- Hangs a spray nozzle below a drone's rotor and feeds it.
- Datum: underside of the motor pod, on the rotor's axis; sizes run downward.
- Above, a socket with a 10 mm long M14 x 1 thread, from 77.5 mm up to 67.5 mm, where the rod's end presses a flat seal of 9 x 12.8 mm.
- Below, a nozzle body with the same thread and seal. Its tip ends 61 mm below the rod.
- The tip should hang 230 to 250 mm down, clear of the pod's air stream.
- 0.6 litres a minute at up to 3.5 bar; pesticides and fertiliser.
- Knocks from crops and hands: allow 50 N sideways at the tip.
- Yearly need: 800.

A knock, not the pressure, sizes this rod. 50 N at the tip, some 163 mm below the socket's mouth, bends the thread by 8.2 N m. With a 10 mm bore, the root of an M14 x 1 thread keeps 1.4 mm of wall and sees about 64 MPa, which 6061-T6 takes easily.

The rod is turned from bar, 14 mm outside and 112 mm long, which puts the tip 240 mm below the pod. Both ends carry 10 mm of thread and a 0.7 mm chamfer, and they are identical, so it fits either way up. The end faces stay flat and square because they close the seals. The bore is far wider than 0.6 litres a minute needs, so pressure loss is negligible. Anodising protects the outside against spray; fertiliser left standing inside can still attack aluminium, so the rod should be rinsed.

The part in build123d (millimetres):

```python
"""Drop rod. Its lower end is z = 0, 179.5 mm below the pod's underside, and z points up.
ROD_TOP and ROD_END are heights from the arm tube's axis, which lies 22.5 mm above that underside."""

from build123d import *

ROD_D = 14
ROD_BORE = 10
ROD_TOP = -90
ROD_END = -202


def half_section(outside, inside=(), axis="Z"):
    """The half section of a round piece, from profiles of (diameter, position) that run the same way."""
    inside = inside or [(0, outside[0][1]), (0, outside[-1][1])]
    if inside[-1][0] == 0 and inside[-1][1] != outside[-1][1]:
        inside = [*inside, (0, outside[-1][1])]
    if inside[0][0] == 0 and inside[0][1] != outside[0][1]:
        inside = [(0, outside[0][1]), *inside]
    points = [(d / 2, z) if axis == "Z" else (z, d / 2) for d, z in [*outside, *inside[::-1]]]
    with BuildSketch(Plane.XZ if axis == "Z" else Plane.XY) as section:
        with BuildLine():
            Polyline(points, close=True)
        make_face()
    return section.sketch


ROD_OUT = [(ROD_D - 1.4, 0), (ROD_D, 0.7), (ROD_D, ROD_TOP - ROD_END - 0.7), (ROD_D - 1.4, ROD_TOP - ROD_END)]
outside = ROD_OUT
inside = [(ROD_BORE, 0), (ROD_BORE, ROD_TOP - ROD_END)]

with BuildPart() as part:
    revolve(half_section(outside, inside), Axis.Z)

result = part.part
```
